- 24 pieces a year, for a sealed, greased screw actuator.
- The nut turns the screw's rotation into the stroke of a hollow rod, and guides the rod's inner end.
- Datum: z = 0 at the nut's face away from the rod.
- Screw: steel, Tr 16 x 4. With the rod drawn in, its full thread begins only at z = 8.3; elsewhere it runs right through.
- Rod: 22 mm outside, M22 x 1 at its end, which starts at z = 24. The rod cannot turn, and thread locker keeps the nut from unscrewing from it.
- Housing: a smooth bore of 28.5 mm, in which the nut travels 50 mm.
- Load: 3.8 kN push or pull, at a few millimetres a second; 5.3 kN at the motor's peak.

A steel screw under load wants a softer partner that does not seize, so the nut is phosphor bronze, turned from bar.

The Tr thread fills the first 24 mm. Both ends are countersunk to 17 mm, past the thread's root, so no feather edge can break off into the grease. That leaves 19 mm of full thread, or 4.75 turns of 88 mm² each: 3.8 kN / 418 mm² = 9 MPa. Drawn right in, only about 3.3 turns bear, and the pressure rises to 13 MPa, or 18 MPa at the motor's peak. This is the nut's hardest place, acceptable at such low speed.

The next 10 mm carry M22 x 1 for the rod, with 3.1 mm of wall around it. The outside is 28.2 mm, 0.15 mm clear of the bore all round, so the nut steadies the rod without binding. Its outer edges are chamfered to slide in.

The part in CadQuery (millimetres):

```python
"""Actuator nut."""

from math import radians, tan
import cadquery as cq

LEAD_IN = 0.5
ACT_LEAD = 4
ROD_D = 22
NUT_L = 24
NUT_MOUTH = 17
TR_D, TR_TIP, TR_ANGLE = 16, 1.4, 30


def trapezoid_groove(body, root, mouth, start, turns):
    """Cuts a right-hand Tr 16 x 4 groove from the radius of its root to that of its mouth; its middle passes +X at z = start."""
    wide = TR_TIP / 2 + abs(mouth - root) * tan(radians(TR_ANGLE / 2))
    corners = [(root, -TR_TIP / 2), (root, TR_TIP / 2), (mouth, wide), (mouth, -wide)]
    helix = cq.Wire.makeHelix(ACT_LEAD, ACT_LEAD, TR_D / 2 - 1)
    turn = cq.Workplane("XZ").polyline(corners).close().sweep(helix, isFrenet=True)
    for k in range(turns):
        body = body.cut(turn.translate((0, 0, start + k * ACT_LEAD)))
    return body


def make_actuator_nut():
    """Tr 16 x 4 through, countersunk past its root at both ends; M22 x 1 for the rod. It slides in the housing's bore."""
    core, mouth = TR_D / 2 - 2, NUT_MOUTH / 2
    nut = (
        cq.Workplane("XZ")
        .polyline([
            (core, mouth - core), (mouth, 0), (13.6, 0), (14.1, LEAD_IN), (14.1, 34 - LEAD_IN), (13.6, 34),
            (ROD_D / 2, 34), (ROD_D / 2, NUT_L), (mouth, NUT_L), (core, NUT_L - mouth + core),
        ])
        .close()
        .revolve(360, (0, 0, 0), (0, 1, 0))
    )
    return trapezoid_groove(nut, TR_D / 2 + 0.25, TR_D / 2 - 2.3, -ACT_LEAD, NUT_L // ACT_LEAD + 2)


result = make_actuator_nut()
```
